The hinged cover of a mower needs its upright rear end, which joins the other panels and carries the switches and hinges. Heights count from its lower edge: the roof meets it at 186 mm; the side panels, 720 mm apart outside, end 50 mm ahead of the rear face; sloping panels start at 154 mm on the sides and rise inwards at 43°; a switch tray, 220 × 83 mm inside, sits behind it centred at 94 mm; and a 520 × 26 mm hinge bar lies on its inner face, centred at 18 mm. The cover weighs about 15 kg and is lifted by hand at its far end with up to 200 N, outdoors in sun and rain, and 100 are needed a year.

The wall has to turn two corners and meet five other panels. Making both corners part of it leaves no weld on the most exposed edges, and the side panels can stay flat. The corners are rolled to a 50 mm outer radius, so they run smoothly into the sides.

It is DC01 sheet, 1.5 mm thick, which rolls, welds and paints well. At 100 a year a press tool would not pay, so the blank is laser cut with its shaped top edge and then rolled.

The window is 220 × 83 mm, exactly the inside of the switch tray, whose walls then continue the opening without a step. About 21 mm of sheet remains between the window and the hinge bar.

Thin sheet alone would not hold hinge screws, so the separate bar takes them and spreads their load over 520 mm.

The model, in FreeCAD:

```python
"""Rear wall, drawn in its place on the mower: x = 0 in its middle, y forward with the rear face at -480, z up with the lower edge at 260."""

import FreeCAD as App
import Part
from FreeCAD import Vector
from math import cos, radians, sin, sqrt, tan

COVER_X, COVER_REAR, COVER_T, CORNER_R = 360, -480, 1.5, 50
HEM_REAR = 260
ROOF_R, ROOF_Y, ROOF_Z, SHOULDER_Z, FACET_ANGLE = 1080, -125, 507, 414, 43
RECESS_W = 220
RECESS_H = 83
RECESS_Z = 354

CORNER_X = COVER_X - CORNER_R
CORNER_Y = COVER_REAR + CORNER_R


def roof_height(x, y):
    """Height of the roof's inner face."""
    return ROOF_Z - ROOF_R + sqrt((ROOF_R - COVER_T) ** 2 - (y - ROOF_Y) ** 2)


def facet_height(x, y):
    """Height of the right side facet's inner face."""
    a = radians(FACET_ANGLE)
    return SHOULDER_Z - COVER_T / cos(a) + (COVER_X - x) * tan(a)


def above(height):
    """The space over the corner's upper edge, which runs level through the sheet from its inner face."""
    angles = [radians(-5 + 2.5 * i) for i in range(41)]
    inner_r = CORNER_R - COVER_T
    levels = [height(CORNER_X + inner_r * sin(a), CORNER_Y - inner_r * cos(a)) for a in angles]
    edges = []
    for r in (CORNER_R - 2 * COVER_T, CORNER_R + COVER_T):
        points = [Vector(CORNER_X + r * sin(a), CORNER_Y - r * cos(a), z) for a, z in zip(angles, levels)]
        curve = Part.BSplineCurve()
        curve.interpolate(Points=points, Parameters=angles)
        edges.append(curve.toShape())
    return Part.makeRuledSurface(edges[0], edges[1]).extrude(Vector(0, 0, ROOF_Z))


# The flat wall
wall_top = roof_height(0, COVER_REAR + COVER_T)
wall = Part.makeBox(2 * CORNER_X, COVER_T, wall_top - HEM_REAR, Vector(-CORNER_X, COVER_REAR, HEM_REAR))

# The two rolled corners
section = Part.Face(Part.makePolygon([
    Vector(CORNER_X, COVER_REAR, HEM_REAR),
    Vector(CORNER_X, COVER_REAR + COVER_T, HEM_REAR),
    Vector(CORNER_X, COVER_REAR + COVER_T, ROOF_Z),
    Vector(CORNER_X, COVER_REAR, ROOF_Z),
    Vector(CORNER_X, COVER_REAR, HEM_REAR),
]))
corner = section.revolve(Vector(CORNER_X, CORNER_Y, 0), Vector(0, 0, 1), 90)
corner = corner.cut(above(roof_height)).cut(above(facet_height))

piece = wall.multiFuse([corner, corner.mirror(Vector(0, 0, 0), Vector(1, 0, 0))]).removeSplitter()

recess = Part.makeBox(
    RECESS_W, 4 * COVER_T, RECESS_H,
    Vector(-RECESS_W / 2, COVER_REAR - 2 * COVER_T, RECESS_Z - RECESS_H / 2),
)

result = piece.cut(recess)
Part.show(result)
```
